A water strainer and a pressure regulator ride outside a facade robot, above a plastic valve box. Something has to hold them there.

Datum: the box's flat top, and the upright plane of the units' backs. x runs along the units.
- The units are 40 mm cubes, centred 68 mm above the box top at x 78 and x 162. Each has two M4 threads in its back, 24 mm apart and 12 mm above its centre.
- The box has two posts for 4.2 mm tapping screws at x 60 and 120, 20 mm inward of the datum plane. Its top ends at x 147.
- A cable grommet, 13 mm across, sits at x 64, 39 mm inward.
- Together the units weigh about 0.4 kg; allow for a 50 N knock outward.
- Rain, spray and cleaning solution. One per robot, 50 robots a year.

An upright face and a level foot are all that is needed, so it is one bend in 2 mm 5052 sheet, laser-cut and powder coated against the wet.

The wall is 88 mm high and ends flush with the units' tops. It is 132 mm long, x 50 to 182, so it backs both units although the box stops at x 147. The foot reaches 30 mm inward; the grommet begins at 32.5 mm.

The 50 N knock acts 68 mm up: 3.4 N m. At the bend the section modulus is 132 × 2² / 6 = 88 mm³, so the stress is 39 MPa. The bend's outer radius is 4 mm, so the foot tips about a line 4 mm inward of the datum plane. Its screws, 16 mm from that line, share about 212 N.

The holes for the units are 5 mm for M4 screws. The units are joined by a nipple before they are mounted, and the play takes up their spacing.

The part in build123d (millimetres):

```python
"""Regulator bracket.

Drawn in the robot's coordinates: the box's top is z = -90, the units' backs are y = -215, and inward is +y.
"""

from build123d import *

SIDES = (-1, 1)
CLEAR = {3: 3.4, 4: 4.5, 5: 5.5, 6: 6.6, 8: 9}
SHEET, BEND_R = 1.5, 2
BELLY_T = 2
BOX_Z = -125
BOX_H = 70
WATER_Y, WATER_Z, FILTER_X, REGULATOR_X, WATER_BODY = -235, -22, 162, 78, 40
WATER_FOOT_X, WATER_FOOT_Y = (60, 120), -195
DOWN = (0, 0, -1)
NEAR = (0, -1, 0)
SUNK = (Align.CENTER, Align.CENTER, Align.MAX)
CUT = Mode.SUBTRACT


def on(point, way, across=None):
    """A place whose z points along way."""
    return Plane(origin=point, z_dir=way, x_dir=across).location


def drill(points, face, d, depth):
    """Holes from points on a face that looks along face."""
    with Locations(*[on(p, face) for p in points]):
        Cylinder(d / 2, depth, align=SUNK, mode=CUT)


def outline(points, r=0):
    """A face through points, its corners rounded."""
    face = Face(Wire.make_polygon(points))
    face = face if face.normal_at().Z > 0 else -face
    return face.fillet_2d(r, face.vertices()) if r else face


def inset(points, t):
    """An open line of points, moved t to its left."""
    ways = [(Vector(b) - Vector(a)).normalized() for a, b in zip(points, points[1:])]
    lefts = [Vector(-w.Y, w.X) for w in ways]
    pairs = zip(lefts[:1] + lefts, lefts + lefts[-1:])
    return [tuple(Vector(p) + (a + b) * (t / (1 + a.dot(b))))[:2] for p, (a, b) in zip(points, pairs)]


def folded(points, t=SHEET, r=BEND_R):
    """The section of a bent sheet: one face runs through points, the metal lies to their left."""
    inner = inset(points, t)
    face = outline(points + inner[::-1])
    for k in range(1, len(points) - 1):
        left = (Vector(points[k]) - Vector(points[k - 1])).cross(Vector(points[k + 1]) - Vector(points[k])).Z > 0
        for corner, radius in ((points[k], r + t * left), (inner[k], r + t * (not left))):
            face = face.fillet_2d(radius, [face.vertices().sort_by_distance(corner)[0]])
    return face


REGULATOR_BRACKET = [(WATER_Y + WATER_BODY / 2, WATER_Z + WATER_BODY / 2), (WATER_Y + WATER_BODY / 2, BOX_Z + BOX_H / 2), (WATER_FOOT_Y + 10, BOX_Z + BOX_H / 2)]

wall, foot = REGULATOR_BRACKET[1]
with BuildPart() as bracket:
    extrude(Plane.YZ.offset(50) * folded(REGULATOR_BRACKET, BELLY_T), 132)
    drill([(x, WATER_FOOT_Y, foot) for x in WATER_FOOT_X], DOWN, CLEAR[4], BELLY_T)
    drill([(x + s * 12, wall, WATER_Z + 12) for x in (REGULATOR_X, FILTER_X) for s in SIDES], NEAR, CLEAR[4] + 0.5, BELLY_T)

result = bracket.part
```
